Two upright steel plates, each 8 mm thick and 124 mm apart, brace the overhanging beam of a take-out robot. Their lower edges rise at 12.9 degrees over a sloping length of 706 mm; the space between edge and beam is 186 mm high at the rear and 29 mm at the front. This part closes that space from below, its underside set 6 mm in from the sloping edges and parallel to them, so that plates and beam resist twisting together. The twist reaches 700 N m when the robot's cross beam is fully extended. 200 a year, for indoor use.

An open pair of plates twists easily; a closed box does not. The part is therefore a plain rectangle of S235, cut by laser and welded along both long edges.

It is 124 mm wide to fill the gap, and 690 mm long. That stops about 16 mm short of the plates' tips, so the weld can turn round its front end.

Strength asks little. Even if the box alone took the twist at its shallow front end, with 19 mm left inside, the shear flow would be 700,000 / (2 x 124 x 19) = 149 N/mm, or about 19 MPa in 8 mm plate. The thickness follows the neighbours instead: plates of equal thickness heat alike at the weld, and all come from one sheet.

The model, in build123d:

```python
"""Support soffit."""

from build123d import *

SUPPORT_GAP = 124
SUPPORT_T = 8
SOFFIT_L = 690


def block(x0, x1, y0, y1, z0, z1, mode=Mode.ADD):
    with Locations(((x0 + x1) / 2, (y0 + y1) / 2, (z0 + z1) / 2)):
        Box(abs(x1 - x0), abs(y1 - y0), abs(z1 - z0), mode=mode)


with BuildPart() as soffit:
    block(-SUPPORT_GAP / 2, SUPPORT_GAP / 2, -SOFFIT_L, 0, 0, SUPPORT_T)

result = soffit.part
```
